Front half of the outer skin round the base of a classroom robot. Datum: the floor under the base's centre, front at 0°.

- Meets the rear skin in the vertical plane through the wheel axle, and a deck whose lower edge is 281.3 mm high.
- Clears two 150 mm wheels: axle 75 mm high, outer faces 196 mm from the centre, tyre edges rounded 8 mm.
- Takes five ultrasonic sensors in 18 mm holes, 160 mm high, at 0°, ±30° and ±60°, and a 6 mm infrared eye at 0°, 127 mm high.
- Lets through three charging bars, 38 x 6.35 mm, at 0°, 68, 84 and 100 mm high.
- Floor sensors look out below it at 45°, 8 mm above the floor at its inner face.
- Bumps of up to 6 J pass through it into rubber strips 52 to 64 mm high.
- Carries a bumper band, 24 mm high and 2.5 mm thick, stuck on outside from 34 to 58 mm high. Its lead passes a 10 mm hole behind it at -68°, on the robot's right, 46 mm high.
- Held by lugs glued inside it, two that slide onto a plate's edge and two that are screwed from behind, so no screw passes through the skin.
- 300 a year; dry indoor use, frequent scuffs.

A skin about 450 mm wide, needed 300 times a year, suits vacuum forming in ABS: the tool is cheap and the 3 mm wall takes scuffs. Ending it at the axle plane gives a half shell that can leave its tool forward.

The front wall has a radius of 205 mm. The tyres' rounded edges reach 208 mm from the centre, so that wall can't run on past the wheels. From 23° to 39° on each side it swells into a fender of 224 mm, which leaves 13 mm inside. The fender fades out upward, so all five ultrasonic sensors sit on the plain cylinder.

The lower edge stands 20 mm above the floor and clears the floor sensors' sight line by 8.5 mm. The charging slots are 39 x 7.35 mm, 0.5 mm clear all round the bars. They are routed after forming, and the round ports are drilled in a jig, because forming alone leaves no openings.

The model, in CadQuery:

```python
"""Base front."""

import math
import cadquery as cq

HEAVY = 6.35
FORMED_WALL = 3
BASE_R, FENDER_R, SKIRT_Z, BASE_TOP = 205, 224, 20, 281
FENDER_START, FENDER_RUN, FENDER_ROUND, FENDER_BLEND = 31, 130, 70, 0.44  # start in degrees from the front
FENDER_Z = (128, 146)  # half way up its shoulder, in front and from the wheels on
BAND_Z = 34
BAND_H = 24
SONAR_D = 18
SONAR_Z = 160
FRONT_SONARS = (-60, -30, 0, 30, 60)
DOCK_EYE_Z = 127
EYE_D = 6
BUMPER_LEADS, BUMPER_LEAD_D, BUMPER_LEAD_Z = (-68, 220), 10, BAND_Z + BAND_H / 2  # the first angle is this skin's, the second the rear skin's; the hole, behind the bumper band, passes a plug of 7.8 x 4.5
CONTACT_W = 38
CONTACT_Z = (68, 84, 100)


def rim(radius, degrees):
    """A point of the base, measured from the front toward +x."""
    return radius * math.sin(math.radians(degrees)), -radius * math.cos(math.radians(degrees))


def ease(t):
    t = min(max(t, 0), 1)
    return t * t * (3 - 2 * t)


def base_radius(degrees, z, inset=0):
    """The base's wall, which swells into a fender over the wheels."""

    def skin(a, h):
        top = FENDER_Z[0] + (FENDER_Z[1] - FENDER_Z[0]) * ease((abs(a) - 45) / 42)
        along = math.radians(abs(a) - FENDER_START) * BASE_R
        corner = math.hypot(max(1 - along / FENDER_RUN, 0), max(1 - (top - h) / FENDER_ROUND, 0))
        return BASE_R + (FENDER_R - BASE_R) * ease((1 - corner) / FENDER_BLEND + 0.5)

    up = (skin(degrees, z + 1) - skin(degrees, z - 1)) / 2
    around = (skin(degrees + 0.5, z) - skin(degrees - 0.5, z)) / math.radians(BASE_R)
    return skin(degrees, z) - inset * math.sqrt(1 + up * up + around * around)


def base_line(middle, z, inset, half=89.9):
    angles = [middle + half * k / 24 for k in range(-24, 25)]
    points = [cq.Vector(*rim(base_radius(180 - abs(180 - abs(a)), z, inset), a), z) for a in angles]
    return cq.Edge.makeSpline(points, parameters=list(range(49)))


def base_strip(middle, z, outer, inner, half=89.9):
    a, b = base_line(middle, z, outer, half), base_line(middle, z, inner, half)
    return cq.Wire.assembleEdges([
        a,
        cq.Edge.makeLine(a.endPoint(), b.endPoint()),
        b,
        cq.Edge.makeLine(b.startPoint(), a.startPoint()),
    ])


CONTACT_SLOT = (CONTACT_W + 1, HEAVY + 1)
BASE_LEVELS = [SKIRT_Z + (BASE_TOP - SKIRT_Z) * k / 40 for k in range(41)]


def radial_holes(body, angles, z, d):
    for a in angles:
        plane = cq.Plane(origin=(*rim(BASE_R - 15, a), z), xDir=(0, 0, 1), normal=(*rim(1, a), 0))
        body = body.cut(cq.Workplane(plane).circle(d / 2).extrude(40))
    return body


part = cq.Workplane(obj=cq.Solid.makeLoft([base_strip(0, z, 0, FORMED_WALL) for z in BASE_LEVELS]))
part = radial_holes(part, FRONT_SONARS, SONAR_Z, SONAR_D)
part = radial_holes(part, [0], DOCK_EYE_Z, EYE_D)
part = radial_holes(part, BUMPER_LEADS[:1], BUMPER_LEAD_Z, BUMPER_LEAD_D)
contact_slots = (
    cq.Workplane("XZ")
    .workplane(offset=BASE_R - 15)
    .pushPoints([(0, z) for z in CONTACT_Z])
    .slot2D(*CONTACT_SLOT)
    .extrude(30)
)

result = part.cut(contact_slots)
```
